The body of a servo motor holds the stator, aligns both bearing carriers and sheds heat. Measure from its front end face, z = 0, on the shaft axis; its rear face is at z = 128.

- Stator core, 80.1 mm across, from z = 27 to 102.95. It must not turn under 11.15 N m at 100 °C. Resin is poured round its ends.
- Front spigot 78.56 and rear spigot 80.96 mm across, each 7 long with an O-ring.
- Front: M4 screws reach in 10.6 at (23.7, 40.2), (−40.2, 23.7), (−23.7, −40.2), (40.2, −23.7); 3 mm dowel at (−23.7, 40.2).
- Rear: M4 screws reach in 8.5 at (±40.2, 23.7), (±23.7, −40.2); M3 at (−23.7, 40.2), (±40.2, −23.7); dowel at (23.7, 40.2).
- M6 mounting bolts pass outside, on a 100 mm circle at 45°.
- Width up to 105 mm; lathes bore from one end.

Yearly need: 20,000.

Every outside feature runs the full length, so 6063-T6 is extruded to section and sawn to 128 mm. It also conducts the stator's heat well.

The section is 89 mm square. Each corner is cut back to 28.3 mm from the centre lines with an 8 mm radius, which leaves 6.7 mm from bolt axis to wall, enough for a 10 mm head. The ribs beside the reliefs hold all the threads and dowels. Two 3 mm grooves in both the left and the right side follow the round bore and keep the wall near 4 mm.

The bore steps from 81 to 80 to 78.6 mm toward the front, so one chucking from the rear cuts every seat, and the last step stops the stator. The core's 0.1 mm of interference needs heat: at 160 °C the bore opens by about 0.0000235 × 80 × 140 = 0.26 mm. Part of the grip is lost when the motor is warm, so four pockets behind the core, 8 mm long, let the resin key it. The wall there is 2.3 mm.

The part in FreeCAD (millimetres):

```python
"""Housing."""

import math
import FreeCAD as App
import Part
from FreeCAD import Vector

FLANGE_T = 10
HOUSING_L = 128
CORE_X = 37
BODY, RIB, RELIEF_R = 44.5, 28.3, 8
GROOVE_FROM, GROOVE_AT, GROOVE_TO, GROOVE_DEEP = 9.7, 16, 19.3, 3
PORT_A, PORT_B = 23.7, 40.2  # every screw and dowel of the body stands in a rib, at these two distances
FRONT_SCREWS = [(PORT_A, PORT_B), (-PORT_B, PORT_A), (-PORT_A, -PORT_B), (PORT_B, -PORT_A)]
COVER_SCREWS = [(PORT_B, PORT_A), (-PORT_B, PORT_A), (-PORT_A, -PORT_B), (PORT_A, -PORT_B)]
PLATE_SCREWS = [(-PORT_A, PORT_B), (-PORT_B, -PORT_A), (PORT_B, -PORT_A)]
FRONT_DOWEL, REAR_DOWEL = (-PORT_A, PORT_B), (PORT_A, PORT_B)
DOWEL_L = 14
DOWEL_TIGHT = 2.98
FRONT_DOWEL_OUT, REAR_DOWEL_OUT = 5, 7  # how far they stand out of the housing
DOWEL_ROOM = 1.5
LEAD_IN = 0.3
TAP_DRILL = {3: 2.5, 4: 3.3, 5: 4.2}
M3_DEPTHS, M4_DEPTHS = (8.5, 11), (12.5, 15.5)  # thread and drill, in the housing
FRONT_SEAT_D = 78.6
REAR_SEAT_D = 81
ANCHORS, ANCHOR_D, ANCHOR_R, ANCHOR_X, ANCHOR_L = 4, 20, 42.2, 116, 8  # pockets in the bore, which the potting fills: they key the stator
LAMINATIONS = 217
LAMINATION_T = 0.35
CORE_L = LAMINATIONS * LAMINATION_T
CORE_END = CORE_X + CORE_L
STATOR_D = 80


def turned(point, angle):
    """A point (x, y, ...) turned about the origin."""
    c, s = math.cos(math.radians(angle)), math.sin(math.radians(angle))
    return (point[0] * c - point[1] * s, point[0] * s + point[1] * c, *point[2:])


def mirrored(right):
    """The corners of a right half, followed by those of the left."""
    return right + [(-x, *rest) for x, *rest in reversed(right)]


def outline(corners):
    """A face through corners (x, y, radius)."""
    points = [Vector(x, y, 0) for x, y, radius in corners]
    arcs = []
    for i, (x, y, radius) in enumerate(corners):
        corner = points[i]
        back = (points[i - 1] - corner).normalize()
        ahead = (points[(i + 1) % len(points)] - corner).normalize()
        half = back.getAngle(ahead) / 2
        inward = (back + ahead).normalize()
        run = radius / math.tan(half)
        start, end = corner + back * run, corner + ahead * run
        middle = corner + inward * (radius / math.sin(half) - radius)
        arcs.append((start, middle, end))
    edges = []
    for i, (start, middle, end) in enumerate(arcs):
        edges.append(Part.Arc(start, middle, end).toShape())
        edges.append(Part.LineSegment(end, arcs[(i + 1) % len(arcs)][0]).toShape())
    return Part.Face(Part.Wire(edges))


def revolved(corners):
    """A half section (radius, z), revolved about z."""
    points = [Vector(r, 0, z) for r, z in corners]
    face = Part.Face(Part.makePolygon(points + points[:1]))
    return face.revolve(Vector(0, 0, 0), Vector(0, 0, 1), 360)


def blind_hole(d, depth, drilled=None):
    """A reamed hole from z = 0 down, or a tapped one with the drill's run under it; it ends in the drill's point."""
    core = TAP_DRILL[d] if drilled else d
    run = [(core / 2, -depth), (core / 2, -drilled)] if drilled else []
    return revolved([(0, 0), (d / 2 + LEAD_IN, 0), (d / 2, -LEAD_IN), (d / 2, -depth), *run, (0, -(drilled or depth) - core / 2 * math.tan(math.radians(20)))])


def body_corners():
    """The section of the body: a square with a relief at each corner, and two grooves each in the left and right sides."""
    groove = [(BODY, GROOVE_TO, 0.6), (BODY - GROOVE_DEEP, GROOVE_AT, 0.8), (BODY, GROOVE_FROM, 1)]
    quarter = [(RIB, BODY, 2), (RIB, RIB, RELIEF_R), (BODY, RIB, 1.2), *groove]
    return mirrored(quarter + [(x, -y, r) for x, y, r in reversed(quarter)])


HOUSING_DOWEL_DEPTHS = [DOWEL_L - out + DOWEL_ROOM for out in (FRONT_DOWEL_OUT, REAR_DOWEL_OUT)]
HOUSING_BORE = [
    (FRONT_SEAT_D / 2 + 0.5, 0), (FRONT_SEAT_D / 2, 1.2), (FRONT_SEAT_D / 2, CORE_X - FLANGE_T), (STATOR_D / 2, CORE_X - FLANGE_T),
    (STATOR_D / 2, CORE_END - FLANGE_T + 0.5), (REAR_SEAT_D / 2, CORE_END - FLANGE_T + 2), (REAR_SEAT_D / 2, HOUSING_L - 1.2), (REAR_SEAT_D / 2 + 0.5, HOUSING_L)]
ANCHOR_PLACES = [turned((ANCHOR_R - ANCHOR_D / 2, 0), 360 / ANCHORS * k) for k in range(ANCHORS)]

housing = outline(body_corners()).extrude(Vector(0, 0, HOUSING_L))
housing = housing.cut(revolved([(0, 0), *HOUSING_BORE, (0, HOUSING_L)]))
for x, y in ANCHOR_PLACES:
    housing = housing.cut(Part.makeCylinder(ANCHOR_D / 2, ANCHOR_L, Vector(x, y, ANCHOR_X - FLANGE_T)))

holes = []
for places, hole in ((FRONT_SCREWS, blind_hole(4, *M4_DEPTHS)), ([FRONT_DOWEL], blind_hole(DOWEL_TIGHT, HOUSING_DOWEL_DEPTHS[0]))):
    upward = hole.rotated(Vector(0, 0, 0), Vector(1, 0, 0), 180)
    holes += [upward.translated(Vector(x, y, 0)) for x, y in places]
for places, hole in ((COVER_SCREWS, blind_hole(4, *M4_DEPTHS)), (PLATE_SCREWS, blind_hole(3, *M3_DEPTHS)), ([REAR_DOWEL], blind_hole(DOWEL_TIGHT, HOUSING_DOWEL_DEPTHS[1]))):
    holes += [hole.translated(Vector(x, y, HOUSING_L)) for x, y in places]

result = housing.cut(holes)
Part.show(result)
```
